- A hand-pulled spring latch. Four lock a drone's arms open, two hold its battery packs and one its payload tub.
- Datum: the face it comes out of; depths run back into its housing, mm.
- Housing: 6.0 bore (6.3 in the printed ones) to depth 18.5, then a 3.3 hole to the outer face at 21.
- It must enter an arm's 6.1 eye by 5 and draw back 5.5.
- Spring: 4.6 inside, 5.6 outside. It sits between the pin's head and the bore's floor, 13.5 long when locked.
- Pull knob: M3 thread, 6 long, resting on the outer face.
- Load: 140 N across the tip. Packs and tub lift it by a ramp at every change.
- Wet, gritty, no regular oiling. 700 a year.

Strength is not the problem: 140 N over a 5.95 mm section is 5 MPa in shear. Wear and rust are, since ramps rub the tip and rain reaches it. So the pin is 420 stainless, turned, hardened, and ground on its head.

Three diameters do the work:
- The 5.95 mm head is 10 mm long. Half bites into the eye and half stays in the bore as a guide.
- A 4 mm shank keeps the spring straight. It ends at depth 13, so it meets the bore's floor after 5.5 mm of travel, before the spring is crushed.
- A 3 mm stem passes the floor and carries the knob's thread.

The head's clearance in the arm's eye is 0.15 mm, close enough to limit play. A 1 mm chamfer on the tip finds the eye when the arm is slightly off.

CAD program (FreeCAD, mm):

```python
"""Lock pin. z = 0 lies on the face it comes out of; z runs back into the housing."""

import FreeCAD as App
import Part
from FreeCAD import Vector

BLOCK_T = 21
LOCK_D = 6
LOCK_BITE = 5
LOCK_TRAVEL = 5.5
LOCK_LEAD = 1
LOCK_HEAD = 10
LOCK_GUIDE_D = 4
LOCK_STEM = 3
LOCK_FLOOR = 2.5
KNOB_H = 6


def turn(*profile):
    """Revolves a profile of (diameter, z) about z."""
    points = [Vector(d / 2, 0, z) for d, z in profile]
    face = Part.Face(Part.makePolygon(points + points[:1]))
    return face.revolve(Vector(0, 0, 0), Vector(0, 0, 1), 360)


head, shoulder = LOCK_HEAD - LOCK_BITE, BLOCK_T - LOCK_FLOOR - LOCK_TRAVEL
result = turn((0, -LOCK_BITE), (LOCK_D - 0.05 - 2 * LOCK_LEAD, -LOCK_BITE), (LOCK_D - 0.05, -LOCK_BITE + LOCK_LEAD),
              (LOCK_D - 0.05, head), (LOCK_GUIDE_D, head), (LOCK_GUIDE_D, shoulder),
              (LOCK_STEM, shoulder), (LOCK_STEM, BLOCK_T + KNOB_H - 0.4),
              (LOCK_STEM - 2 * 0.4, BLOCK_T + KNOB_H), (0, BLOCK_T + KNOB_H))
Part.show(result)
```
